A tilting head under an underwater vehicle's bow has a round flange of 50 mm on each side. On each flange we hang one lamp and one video camera, one above the other and facing forward. You design what joins them to it.

Take the tilt axis as the origin, x forward and y up. The flange has three M5 threads, 11.5 mm deep, on a radius of 18 mm at 0°, 120° and 240°. The lamp's clamp stands on a foot of 20 mm in x by 42 mm in y, centred at (25, 55); the camera's is the same at (25, -58). Each foot has two M6 threads, 28 mm apart in y and 16 mm deep.

Lamp or camera weighs under 1.5 kg with its clamp. If one catches on a structure, the drive's peak of 27 N m can pass through. Seawater; 20 a year.

All the faces to be joined are flat and parallel, so a flat plate does it. It is laser-cut from 6 mm aluminium and anodised against seawater.

The outline is 70 x 182 mm with 10 mm corners. It reaches from x -28, just behind the flange, to x 42, 7 mm past the clamps' feet, and covers both feet with at least 13 mm over in height.

If a unit catches, the 27 N m goes through the three flange screws: 27 / (3 x 0.018) = 500 N each, or 17 MPa on the edge of a hole. The thickness also suits the screws. An M5 of 16 mm leaves 10 mm in the flange, and an M6 of 20 mm leaves 14 mm in the clamp.

The holes are 5.5 and 6.6 mm, for plain clearance. Four further holes of 16 mm lie in a row at x -8.

The model, in CadQuery:

```python
"""Camera plate."""

import cadquery as cq

SIDES = (-1, 1)  # below and above a foot's centre
CLEARANCE = {5: 5.5, 6: 6.6}

CLAMP_PITCH = 28
CAMERA_PLATE = 6
CLAMP_SPOTS = [(25, 55), (25, -58)]

plate = (
    cq.Workplane("XY")
    .box(70, 182, CAMERA_PLATE, centered=False)
    .translate((-28, -92, 0))
    .edges("|Z")
    .fillet(10)
)

result = (
    plate.faces(">Z")
    .workplane(origin=(0, 0, 0))
    .polarArray(18, 0, 360, 3)
    .hole(CLEARANCE[5])
    .pushPoints([(x, y + side * CLAMP_PITCH / 2) for x, y in CLAMP_SPOTS for side in SIDES])
    .hole(CLEARANCE[6])
    .pushPoints([(-8, y) for y in (-70, -44, 44, 70)])
    .hole(16)
)
```
